The boom of a small rope crane ends in this part, which takes the stay chains and the sheave block. Datum is the axis of the boom's 50 mm square tube. Two 6 mm chains with links 22 mm wide hook in 48 mm either side and 87 mm above it, each pulling back with up to 5 kN. They must be quick to rehook at another link, and an 8 mm pin beside each keeps it in. The 6 mm hoisting rope passes 48 mm above the axis and wanders up and down as the boom moves. In front, the block hangs from a 30 mm spacer 87 mm up, and a swinging rope guide strikes 13 mm above and 49 mm below the axis. Behind stand two 5 mm ribs, outer faces 17 mm from the middle, reaching 103 mm up. 150 a year, outdoors.

All these forces meet at the end of one tube, so a plate across it collects them. It is laser-cut from 8 mm S355, welded on and powder coated.

Each chain drops into an open notch 11 mm wide and 42 mm deep. A link standing on edge fits; the next one, lying across, cannot pull through. That makes any link a setting. An 8.4 mm hole beside each notch takes the keeper pin.

The chain pulls 31 mm outside the rib. Over the rib's 78 mm of height, 5 kN gives 155 N m and about 190 MPa. A 6 mm plate would see some 330 MPa, too close to yield.

The rope runs through an upright slot of 38 × 16 mm, long enough for its wandering. The plate is 154 mm wide at the chains and narrows to 60 mm at the tube. It reaches 63 mm below the axis so that the rope guide has something to strike.

The model, in CadQuery:

```python
"""Head plate. The origin lies 53 mm below the tube's axis, on the face that is welded to the tube; y points up and z forward, to the block."""

import cadquery as cq

SIDES = (-1, 1)
BOOM_RISE = 53
HEAD_T = 8
HEAD_CHAIN = (48, 140)
CHAIN_WIRE = 6
KEEPER_D, KEEPER = 8, (16, 12)  # a pin beside each notch, this far outside and above the chain's middle, whose head keeps the link from climbing out

if KEEPER[0] != 12:
    KEEPER = (KEEPER[0], KEEPER[1])

CHAIN_SLOT = CHAIN_WIRE + 4
ROPE_HOLE = 101

y, up = HEAD_CHAIN
notch = [(y + CHAIN_SLOT / 2 + 1, up + 25, 2), (y + CHAIN_SLOT / 2 + 1, up - 17, 2), (y - CHAIN_SLOT / 2, up - 17, 2), (y - CHAIN_SLOT / 2, up + 25, 2)]
half = [(30, -10, 20), (30, BOOM_RISE - 20, 20), (y + 29, up - 20, 10), (y + 29, up + 25, 8), *notch]

plate = (
    cq.Workplane("XY")
    .polyline([(0, -10), *[(a, b) for a, b, r in half], (0, up + 25)])
    .close()
    .extrude(HEAD_T)
)
for a, b, r in half:
    plate = plate.edges(cq.selectors.NearestToPointSelector((a, b, HEAD_T / 2))).fillet(r)

result = (
    plate.mirror("YZ", union=True)
    .faces(">Z")
    .workplane(origin=(0, 0, 0))
    .pushPoints([(0, ROPE_HOLE)])
    .slot2D(38, 16, 90)
    .cutThruAll()
    .pushPoints([(s * (y + KEEPER[0]), up + KEEPER[1]) for s in SIDES])
    .hole(KEEPER_D + 0.4)
)
```
